Behind a range hood's front, five push buttons work switches on a small circuit board. This part closes the back of that switch unit and keeps the board from giving way when a button is pressed.

Requirements, from the board's centre, seen from the switch side:

- Board: 128 x 24 mm with 3 mm corners, 1.6 mm thick.
- Two M3 studs pass at 45 mm left and right on the long axis. They stand 12.9 mm beyond the board's back and take 4 mm high nuts, which clamp the whole unit.
- Two 2.9 mm tapping screws, at (-24, -8) and (24, 8), close the unit from behind.
- Press: up to 4 N at any of five points, 16 mm apart on the long axis.
- Greasy, damp air; low-voltage electronics inside; must resist flame.
- 30,000 a year.

The cover is a shallow tray moulded in flame-retardant PBT with 30 % glass. Its rim has the board's own outline, 128 x 24 mm, so the board is backed all round its edge.

Four bosses rise to the same height as the rim. Two surround the studs and two the screws. They bear on the board, so nuts and screws squeeze solid columns instead of bending the floor, and they also support the board nearer the buttons.

Height is 8 mm. The studs then stand 4.9 mm proud, enough for the full 4 mm nut. Walls and floor are an even 1.5 mm, with 1 degree of draft on the walls so that the part leaves a plain two-part mould. The holes, 3.7 mm for the studs and 3.2 mm for the screws, are cored.

The part in FreeCAD (millimetres):

```python
"""Switch cover. Its rim backs the switch board against the buttons' push. z = 0 is the outside of its floor; the rim, at z = 8, meets the board's back."""

from math import radians, tan
import FreeCAD as App
import Part
from FreeCAD import Vector

DRAFT, LEAST_DRAFT = 1, 0.6  # degrees
SMALL_CLEAR = 3.2
KEYS_L = 128
KEYS_W = 24
KEYS_STUD_X = 45
KEYS_COVER_H = 8
STUD_HOLE = 3.7
KEYS_SCREWS = [(-24, -8), (24, 8)]  # on the board; they close the switch unit from behind
LEAN, SLIGHT = tan(radians(DRAFT)), tan(radians(LEAST_DRAFT))


def boss(d, height, x, y):
    return Part.makeCone(d / 2 + height * LEAN, d / 2, height, Vector(x, y, 0))


def cored(d, depth, x, y):
    """A moulded hole on z = 0, drafted about its mean diameter."""
    return Part.makeCone(
        (d - depth * SLIGHT) / 2, (d + depth * SLIGHT) / 2, depth, Vector(x, y, 0)
    )


def tub(length, width, height, corner, floor=0):
    """A drafted block on z = 0, of the given size at its top."""
    inset = height * LEAN
    x, y = length / 2 - corner, width / 2 - corner  # centres of the corners

    top, bottom = width / 2, width / 2 - inset
    profile = Part.makePolygon([
        Vector(-x, -bottom, 0),
        Vector(-x, bottom, 0),
        Vector(-x, top, height),
        Vector(-x, -top, height),
        Vector(-x, -bottom, 0),
    ])
    along = Part.Face(profile).extrude(Vector(2 * x, 0, 0))

    top, bottom = length / 2, length / 2 - inset
    profile = Part.makePolygon([
        Vector(-bottom, -y, 0),
        Vector(bottom, -y, 0),
        Vector(top, -y, height),
        Vector(-top, -y, height),
        Vector(-bottom, -y, 0),
    ])
    across = Part.Face(profile).extrude(Vector(0, 2 * y, 0))

    corners = []
    for cx, cy, turn in ((x, y, 0), (-x, y, 90), (-x, -y, 180), (x, -y, 270)):
        centre = Vector(cx, cy, 0)
        quarter = Part.makeCone(
            corner - inset, corner, height, centre, Vector(0, 0, 1), 90
        )
        quarter.rotate(centre, Vector(0, 0, 1), turn)
        corners.append(quarter)

    shape = along.multiFuse([across] + corners).removeSplitter()
    if floor:
        edges = [e for e in shape.Edges if all(abs(v.Z) < 1e-5 for v in e.Vertexes)]
        shape = shape.makeFillet(floor, edges)
    return shape


KEYS_STUDS = [(-KEYS_STUD_X, 0), (KEYS_STUD_X, 0)]

cover = tub(KEYS_L, KEYS_W, KEYS_COVER_H, 3).cut(
    tub(KEYS_L - 3, KEYS_W - 3, KEYS_COVER_H - 1.5, 1.5, 0.6).translated(Vector(0, 0, 1.5))
)
for places, d, hole in ((KEYS_STUDS, 7, STUD_HOLE), (KEYS_SCREWS, 6.4, SMALL_CLEAR)):
    for x, y in places:
        cover = cover.fuse(boss(d, KEYS_COVER_H, x, y))
        cover = cover.cut(cored(hole, KEYS_COVER_H, x, y))

result = cover.removeSplitter()
Part.show(result)
```
